One port of a joint motor is used only for programming and has to be closed against dust the rest of the time. Distances in mm run outward from the motor axis, heights from the circuit board.
- Socket: front at 22.8, 6 wide, 2.95 high. Its mouth is 4.9 wide and 2.0 high, from height 0.55; contacts begin 1.2 inside.
- Cover: the window is 7.2 wide, from 22.5 out to the rim at 24.5, and open at the top, with R0.8 inner corners. Its top is at 4.8 with a 0.5 chamfer at the rim; its ceiling inside is at 4.0.
- The closure stays flush with the cover, because a frame plate lies 0.2 above it.
- It is pushed in from the side by hand and taken out the same way, if need be with a blunt pick, without harming the contacts. It must not fall out as the arm moves.
- Annual quantity 1,500.

The closure must grip a plastic socket and come out again without harming it, so it is soft silicone, pressed in a two-part mould.

The body fills the window from its inner end to the rim, with a step that makes room for the socket. It is 7.1 wide, 0.05 clear on each side, and its outer face follows the cover's curve and chamfer, so nothing stands proud. That leaves no tab to pull, so a blunt pick eases it out.

Two features hold it. A tongue enters the mouth by 1.1, which stops 0.1 before the contacts. It is 5.1 wide in a 4.9 mouth, so it grips sideways, and only 1.3 high, so it slides in easily. Above it, a lip 5.0 wide reaches 3.0 in from the socket's front, between the socket's top and the cover's ceiling. That space is 1.05 high and the lip 1.25, so it is squeezed by 0.2. Its tip is chamfered by 0.3 to find the way in.

The step is there to shut out dust. The window reaches in to 22.5, which is 0.3 behind the socket's front, and the lip covers just the middle 5.0 of that slit. A body that ended at the socket's front would leave an opening about 0.3 by 1.1 in the top on each side. So above the socket, from height 2.95 up, the body reaches in to 22.55, with the window's R0.8 corners, and is 0.05 clear there as at the sides.

The model, in OpenSCAD:

```openscad
// Port plug. Shuts the service port flush with the rim; it lies along +x, with the circuit board's top (SEAM_Z) at z = 0.

$fn = 96;
EPS = 0.01;

OUTER_R = 24.5;
SEAM_Z = 19.0;
COVER_END_Z = 23.8;  // the cover's top; the frame plate lies 0.2 above it
CHAMFER = 0.5;
LEAD_IN = 0.3;
EDGE = 0.1;
CEILING_Z = 23.0;
WINDOW_CORNER_R = 0.8;
SIGNAL_WINDOW_X = 22.5;
SIGNAL_WINDOW_W = 7.2;
SERVICE_WAYS = 4;
SH_FRONT_X = 22.8;
SH_PITCH = 1.0;
SH_HEIGHT = 2.95;
SH_WALL = 0.55;
PLUG_TONGUE = 1.1;
PLUG_TONGUE_H = 1.3;
PLUG_GRIP = 0.2;
PLUG_LIP_L = 3.0;
PLUG_LIP_W = 5.0;

top = COVER_END_Z - SEAM_Z;
ceiling = CEILING_Z - SEAM_Z;

function sh_mouth_width(ways) = (ways + 2) * SH_PITCH - 2 * SH_WALL;

// A port's opening along +x, from its bottom out through the rim.
module window(x, width, corner = WINDOW_CORNER_R) {
    offset(r = corner) offset(delta = -corner)
        translate([x, -width / 2])
            square([OUTER_R + 2 - x, width]);
}

module rim() {
    rotate_extrude($fn = 360)
        polygon([
            [SIGNAL_WINDOW_X, 0],
            [OUTER_R, 0],
            [OUTER_R, top - CHAMFER],
            [OUTER_R - CHAMFER, top],
            [SIGNAL_WINDOW_X, top]
        ]);
}

module body() {
    difference() {
        intersection() {
            rim();
            translate([0, 0, -EPS])
                linear_extrude(top + 2 * EPS)
                    window(SIGNAL_WINDOW_X + EDGE / 2, SIGNAL_WINDOW_W - EDGE);
        }
        // a step for the socket; above it the body shuts the window's inner end
        translate([SIGNAL_WINDOW_X, -SIGNAL_WINDOW_W / 2, -EPS])
            cube([SH_FRONT_X - SIGNAL_WINDOW_X, SIGNAL_WINDOW_W, SH_HEIGHT + EPS]);
    }
}

// a tongue that is tight across the socket's mouth
module tongue() {
    translate([SH_FRONT_X, 0, SH_WALL + PLUG_TONGUE_H / 2])
        cube([2 * PLUG_TONGUE, sh_mouth_width(SERVICE_WAYS) + PLUG_GRIP, PLUG_TONGUE_H], center = true);
}

// a lip that is squeezed between the socket and the cover's ceiling
module lip() {
    inner = SH_FRONT_X - PLUG_LIP_L;
    outer = SH_FRONT_X + EPS;
    low = SH_HEIGHT - PLUG_GRIP / 2;
    high = ceiling + PLUG_GRIP / 2;
    rotate([90, 0, 0])
        linear_extrude(PLUG_LIP_W, center = true)
            polygon([
                [inner + LEAD_IN, low],
                [outer, low],
                [outer, high],
                [inner + LEAD_IN, high],
                [inner, high - LEAD_IN],
                [inner, low + LEAD_IN]
            ]);
}

union() {
    body();
    tongue();
    lip();
}
```
